- Coloured cover on top of a pipette's finger hook. It hides a moulding pocket and stays on for life.
- Datum: axis of a 3 mm peg hole in the hook, at the seat's surface; +x points to the grip.
- The seat is a recess 0.7 mm deep. It runs from x −9.8, where it is 10.2 mm wide, to x +10.8, where it is 15 mm wide. Corner radii are 4.3 mm at the narrow end and 1.1 mm at the wide end.
- The seat's floor is crowned across at about 118 mm radius. Along x it lies 0.3 mm lower at +8.3, 0.9 mm lower at −4.7 and 3.8 mm lower at −9.4.
- The hook is about 4.8 mm thick at the hole, which is open below.
- It is touched by hands and wiped with 70% ethanol.
- 100,000 a year.

The cover needs to follow a doubly curved seat and hold without glue or screws. It is moulded in ABS as a plate 1.9 mm thick, measured along the peg, with both faces following the hook's curve. Square to its surface, the wall thins to about 1.4 mm at the steep narrow end. It fills the 0.7 mm recess and stands 1.2 mm proud, with 0.5 mm rounded edges where a hand touches it. The outline leaves 0.1 mm all round.

One peg holds it. A plain press fit would depend on the exact size of two mouldings, so the peg has a 2.8 mm core with six small ribs, 3.2 mm across. In the 3 mm hole each rib is crushed by 0.1 mm and takes up the tolerance. The peg reaches about 3.8 mm into the hook and ends short of its underside. The tapered outline in the recess stops the cover turning on its single peg.

CAD program (CadQuery, mm):

```python
"""Hook cover. The origin is on the pipette's axis; the brief's datum lies at x -21.3, z 119.3."""

import cadquery as cq

FIT = 0.1
EDGE = 0.5
HEIGHT, CHANNEL_TOP, ABOVE = 122, 99, 130
ROOF = [(11, 116.8), (4, 118.1), (-4, 119), (-13, 119.7), (-20.5, 120), (-26, 119.1), (-30.7, 116.2), (-33.7, 112), (-35.4, 106.5)]
ROOF_CROWN = 120
COVER_X, COVER_HALF_W, COVER_PROUD, COVER_SUNK = (-10.6, -31), (7.4, 5), 1.2, 0.7
PEG_X, PEG_D, PEG_Z, CRUSH = -21.3, 3, 115.5, 0.2


def sky(lift=0):
    """All that lies above the handle's crowned top."""
    axis_z = HEIGHT - ROOF_CROWN
    return (
        cq.Workplane("XZ")
        .moveTo(*ROOF[0])
        .spline(ROOF[1:], includeCurrent=True)
        .lineTo(-45, ROOF[-1][1])
        .lineTo(-45, 135)
        .lineTo(ROOF[0][0], 135)
        .close()
        .revolve(20, (0, axis_z, 0), (1, axis_z, 0))
        .rotate((0, 0, axis_z), (1, 0, axis_z), -10)
        .translate((0, 0, lift))
    )


def cover_blank():
    return (
        cq.Workplane("XY", origin=(0, 0, CHANNEL_TOP))
        .polyline([
            (COVER_X[1], -COVER_HALF_W[1]),
            (COVER_X[0], -COVER_HALF_W[0]),
            (COVER_X[0], COVER_HALF_W[0]),
            (COVER_X[1], COVER_HALF_W[1]),
        ])
        .close()
        .extrude(ABOVE - CHANNEL_TOP)
        .edges("|Z and <X").fillet(4.2)
        .edges("|Z and >X").fillet(1)
    )


# peg with six crush ribs
peg = (
    cq.Workplane("XY", origin=(PEG_X, 0, PEG_Z))
    .circle(PEG_D / 2 - FIT)
    .extrude(4.5)
    .polarArray((PEG_D + CRUSH) / 2 - 0.4, 0, 360, 6)
    .circle(0.4)
    .extrude(4.5)
)

cover = (
    cover_blank()
    .intersect(sky(-COVER_SUNK))
    .cut(sky(COVER_PROUD))
    .faces(">Z").edges().fillet(EDGE)
    .union(peg)
)

result = cover
```
